- One of eight pieces, 45° apart, welded into a satellite's upper half shell. It carries the service sockets and lets visitors look in.
- Datum: middle line at the satellite's mid-height; (u across, v up), mm. The outside is 352 from the axis, upright from v 45 to 136, then leans in 39° and rises 202.
- Lower half: M4 screws at u ±38, ±114, v 51.
- Socket tray behind: recess 90 × 58 centred at (0, 94), flush M3 screws at (±61, 119).
- Sun sensor: M2.5 at (−80 ±16, 84 ±13), lead in the middle.
- Reflector: 40 mm thread at (102, 88).
- On the slope, measured up from the bend: end-plate rivets, 4 mm, at (0, 252), (±52, 252), up to 1.4 kN each; optional cover, M3 at (0, 10), (±128, 10), (±98, 124), (±66, 236).
- Indoors; one yearly.

Upright and slope are one piece of 3 mm sheet with a single 39° bend, so there is no weld along the corner. 5052-H32 bends to a 4 mm inside radius and welds well.

Three millimetres also suits the fastenings. An M3 thread gets six turns, and a 4 mm rivet bears 4 × 3 × 290 MPa = 3.5 kN against 1.4 kN.

I cut the side edges to the inside width, 289 mm on the upright. Neighbours then touch at their inner corners and leave an open groove for the weld.

The view-in opening tapers from 226 to 110 mm over 215 mm of slope, with 15 mm corner radii. About 29 mm of sheet stays above it for the top screws and rivets.

Welding pulls the sheet, so the holes that must line up are drilled in a jig afterwards. There are also some small spare holes on the belt and down the slope's edges.

The model, in CadQuery:

```python
"""Service segment. The origin lies on the satellite's axis at mid-height, with Z up; the outside looks toward -Y."""

from math import cos, radians, sin, tan
import cadquery as cq

CLEAR = {3: 3.4, 4: 4.5}
BEND_R = 4
SHEET_T = 3
HALF_SIDE = tan(radians(22.5))  # half an octagon's side, for each mm of apothem
C_FLAT, C_HALF, C_RISE, C_LEAN, C_SEAM = 352, 136, 202, 39, 45
C_SLOPE_L = C_RISE / cos(radians(C_LEAN))
SLOPE_WINDOW = [(-113, 16), (113, 16), (55, 231), (-55, 231)]
SLOPE_SCREWS = [(0, 10)] + [(s * u, v) for u, v in ((128, 10), (98, 124), (66, 236)) for s in (-1, 1)]
SLOPE_HOLES = [(s * u, v) for u, v in [(71, 8)] + [(136 - v / 4, v) for v in range(32, 208, 25)] for s in (-1, 1)]
BELT_HOLES = [(-121, 79), (126, 79)]
SERVICE_HOLES = [(-126, 119), (72, 119)]
SEAM_SCREWS = [(u, C_SEAM + 6) for u in (-114, -38, 38, 114)]
BELT_Z, BELT_REFLECTOR_U = 88, 102
END_RIVETS = [(u, 252) for u in (-52, 0, 52)]
END_RIVET_D = 4  # stainless: each bears 3.5 kN in the sheet, and the worst carries 1.4 at 10 g along and 3 g across the axis
SERVICE_W = 90
SERVICE_H = 58
SERVICE_Z = 94
SERVICE_SCREWS = [(-61, 119), (61, 119)]
SUN_PLATE_SCREWS = [(u, v) for u in (-16, 16) for v in (-13, 13)]
C_SUN_PLATE = (-80, 84)
REFLECTOR_THREAD = 40


def wall(apothem, z, lean=0):
    """The outer surface of a face that looks toward -Y: x runs across it, y up it, z out of it."""
    return cq.Plane(origin=(0, -apothem, z), xDir=(1, 0, 0), normal=(0, -cos(radians(lean)), sin(radians(lean))))


def moved(points, du=0, dv=0):
    return [(u + du, v + dv) for u, v in points]


def trapezoid(half_0, v0, half_1, v1):
    return [(-half_0, v0), (half_0, v0), (half_1, v1), (-half_1, v1)]


def sheet(plane, outline, thickness):
    """Extrudes an outline from plane downward."""
    return cq.Workplane(plane).polyline(outline).close().extrude(-thickness)


def set_back(angle, thickness):
    """From a bend's outer corner to where its radius begins."""
    return (BEND_R + thickness) * tan(radians(angle / 2))


UPRIGHT, SLOPE = wall(C_FLAT, 0), wall(C_FLAT, C_HALF, C_LEAN)


def c_half_width(v):
    """Half the width of a sloping face's inside, v up from the corner: neighbours meet there and are welded."""
    return (C_FLAT - v * sin(radians(C_LEAN)) - SHEET_T * cos(radians(C_LEAN))) * HALF_SIDE - 0.02


def segment(foot):
    """One eighth of a half shell: upright from foot, then sloping, with the view-in opening, the cover's screw holes and the end plate's rivet holes."""
    back = set_back(C_LEAN, SHEET_T)
    half = (C_FLAT - SHEET_T) * HALF_SIDE - 0.02
    bend_half = c_half_width(back)
    upright = sheet(
        UPRIGHT,
        [(-half, foot), (half, foot), (half, C_HALF - 10), (bend_half, C_HALF - back), (-bend_half, C_HALF - back), (-half, C_HALF - 10)],
        SHEET_T,
    )
    bend = (
        cq.Workplane("XY", origin=(0, -C_FLAT, C_HALF - back))
        .moveTo(0, SHEET_T / 2)
        .rect(2 * bend_half, SHEET_T)
        .revolve(C_LEAN, (0, BEND_R + SHEET_T), (-1, BEND_R + SHEET_T))
    )
    slope = sheet(SLOPE, trapezoid(bend_half, back, c_half_width(C_SLOPE_L), C_SLOPE_L), SHEET_T)
    opening = cq.Sketch().polygon([*SLOPE_WINDOW, SLOPE_WINDOW[0]]).vertices().fillet(15)
    return (
        upright.union(bend)
        .union(slope)
        .cut(cq.Workplane(SLOPE).placeSketch(opening).extrude(-SHEET_T))
        .copyWorkplane(cq.Workplane(SLOPE))
        .pushPoints(SLOPE_SCREWS)
        .hole(3, SHEET_T)
        .pushPoints(END_RIVETS)
        .hole(END_RIVET_D + 0.1, SHEET_T)
    )


service_window = cq.Sketch().rect(SERVICE_W, SERVICE_H).vertices().fillet(10)

result = (
    segment(C_SEAM)
    .copyWorkplane(cq.Workplane(SLOPE))
    .pushPoints(SLOPE_HOLES)
    .hole(2, SHEET_T)
    .cut(cq.Workplane(UPRIGHT).center(0, SERVICE_Z).placeSketch(service_window).extrude(-SHEET_T))
    .copyWorkplane(cq.Workplane(UPRIGHT))
    .pushPoints(SEAM_SCREWS)
    .hole(CLEAR[4], SHEET_T)
    .pushPoints([(BELT_REFLECTOR_U, BELT_Z)])
    .hole(REFLECTOR_THREAD + 0.4, SHEET_T)
    # Holes for ISO 10642 screws.
    .pushPoints(SERVICE_SCREWS)
    .cskHole(CLEAR[3], 2 * 1.12 * 3, 90, SHEET_T)
    .pushPoints(BELT_HOLES)
    .hole(3.5, SHEET_T)
    .pushPoints(SERVICE_HOLES)
    .hole(5, SHEET_T)
    .pushPoints(moved(SUN_PLATE_SCREWS, *C_SUN_PLATE))
    .hole(2.5, SHEET_T)
    .pushPoints([C_SUN_PLATE])
    .hole(8, SHEET_T)
)
```
